Six levelling feet carry a cutting machine that weighs 3.2 t with its sheet; on an uneven floor four of them may take it all, 7.8 kN each. This piece stands on the concrete, which should see no more than 0.5 MPa, and holds the lower end of an upright M24 levelling stud. Measured from the floor, the stud ends at 4 mm and its spanner flats lie between 42 and 58 mm, where a spanner must reach them from the side. Retaining compound locks the stud in this piece, so that the two turn together when the machine is levelled. The floor is swept and sometimes wet. 720 pieces a year.

Floor pressure sets the diameter. At 160 mm, less a 2 mm chamfer at the bottom edge, 7.8 kN gives 0.42 MPa round the stud's hole. A 140 mm foot would press with about 0.55 MPa, over the limit.

The height is 38 mm, which stays 4 mm below the stud's spanner flats. The M24 thread runs right through, so the stud has 34 mm of engagement, 1.4 times its diameter.

Full thickness is needed only round the thread. The rim is 18 mm high, and from there a cone rises to a 68 mm top, which sheds water and dust. The rim bends very little: 0.42 MPa on a 44 mm overhang gives less than 8 MPa.

All of this is round, so it is turned from a sawn slug of S235 in two chuckings, tapped, and plated against the wet floor.

The model, in CadQuery:

```python
"""Foot pad."""

import cadquery as cq

FOOT_D = 160
FOOT_H = 38
STUD_D = 24

FOOT_PROFILE = [(STUD_D / 2, 0), (FOOT_D / 2 - 2, 0), (FOOT_D / 2, 2), (FOOT_D / 2, 18), (34, FOOT_H), (STUD_D / 2, FOOT_H)]

result = cq.Workplane("XZ").polyline(FOOT_PROFILE).close().revolve(360, (0, 0), (0, 1))
```
